- Final gear of a drive that swings a roof through 118 degrees; one drive on each side of the roof, mirrored.
- Datum: a shoulder on the shaft; distances run inboard in mm.
- Shaft: 30 mm, with two opposite keys 8 mm wide and 28 long, centred at 15, standing 3 mm proud.
- Next bearing at 31; a shim of about 1 mm goes in front of it.
- Pinion: module 1.5, 21 teeth, 20 degrees, 78.75 mm away, teeth from -1 to 21.
- Case pocket: 134 mm diameter.
- The wheel carries a 12 mm stop pin at radius 48, 59 degrees from a key: to one side on right drives, to the other on left.
- Torque 130 N m both ways; greased for life.
- 2,000 a year.

Centre distance and pinion fix 84 teeth: 2 × 78.75 / 1.5 - 21. The tip circle is then 129 mm, 2.5 mm clear of the pocket all round.

At 130 N m the teeth carry 2,060 N. With a 20 mm face, which lies wholly within the pinion's, the simple Lewis stress is about 160 MPa. The flanks are harder pressed than the roots, so I use 16MnCr5, hobbed and then case-hardened.

The keys are longer than the teeth, so a 50 mm hub extends the bore to 30 mm. It gives the keys their full length and leaves room for the shim. Over the keyways it still has more than 6 mm of wall. The bore is ground after hardening.

For the stop pin I drill both positions in every wheel. One part then serves left and right, and the second hole costs nothing worth saving.

The part in CadQuery (millimetres):

```python
"""Roof wheel. The shaft's shoulder, from which the brief measures, lies at z = -19; inboard is toward -z."""

import math
import cadquery as cq

SWING = 118
MODULE = 1.5
TEETH = 84
BACKLASH = 0.08
WHEEL_Z, WHEEL_FACE, WHEEL_HUB, WHEEL_HUB_D, WHEEL_BORE = -39, 20, 10, 50, 30.03
STOP_CIRCLE = 48
STOP_PIN = 12
STOP_PINS = [(-STOP_CIRCLE * math.cos(math.radians(SWING / 2)), s * STOP_CIRCLE * math.sin(math.radians(SWING / 2))) for s in (-1, 1)]  # right, left
SHAFT_KEYS = [(8, 7, 28, -34, 11), (8, 7, 32, 27, 8.5)]  # DIN 6885, two of each, opposite each other: width, height, length, z of the middle, floor; the first row is this wheel's, the second is for a part on the shaft's outboard end and is not used here


def keyways(width, height, length, z, floor):
    """Both keyways, opposite each other, as one bar across the bore."""
    return cq.Workplane("XY", origin=(0, 0, z)).box(2 * (floor + height + 0.3), width, 4 * length)


def gear_section(teeth, z):
    pitch, pressure = MODULE * teeth / 2, math.radians(20)
    base, root, tip = pitch * math.cos(pressure), pitch - 1.25 * MODULE, pitch + MODULE
    foot = max(base, root)

    def involute(angle):
        return math.tan(angle) - angle

    def half(r):
        return (math.pi * MODULE - BACKLASH) / 4 / pitch + involute(pressure) - involute(math.acos(min(base / r, 1)))

    def point(r, side, k):
        angle = 2 * math.pi * k / teeth + side * half(r)
        return r * math.cos(angle), r * math.sin(angle)

    section = cq.Workplane("XY", origin=(0, 0, z)).moveTo(*point(root, 1, -1))
    for k in range(teeth):
        section = section.lineTo(*point(root, -1, k))
        if foot > root:
            section = section.lineTo(*point(foot, -1, k))
        section = (
            section.threePointArc(point(pitch, -1, k), point(tip, -1, k))
            .lineTo(*point(tip, 1, k))
            .threePointArc(point(pitch, 1, k), point(foot, 1, k))
        )
        if foot > root:
            section = section.lineTo(*point(root, 1, k))
    return section.close()


wheel = gear_section(TEETH, WHEEL_Z).extrude(WHEEL_FACE)
wheel = wheel.union(cq.Workplane("XY", origin=(0, 0, WHEEL_Z)).circle(WHEEL_HUB_D / 2).extrude(-WHEEL_HUB))
wheel = wheel.cut(
    cq.Workplane("XY", origin=(0, 0, WHEEL_Z - WHEEL_HUB)).circle(WHEEL_BORE / 2).extrude(WHEEL_HUB + WHEEL_FACE)
)
wheel = wheel.edges(cq.selectors.RadiusNthSelector(0)).chamfer(0.4)
wheel = wheel.cut(keyways(*SHAFT_KEYS[0]))
wheel = wheel.cut(
    cq.Workplane("XY", origin=(0, 0, WHEEL_Z)).pushPoints(STOP_PINS).circle(STOP_PIN / 2).extrude(WHEEL_FACE)
)

result = wheel
```
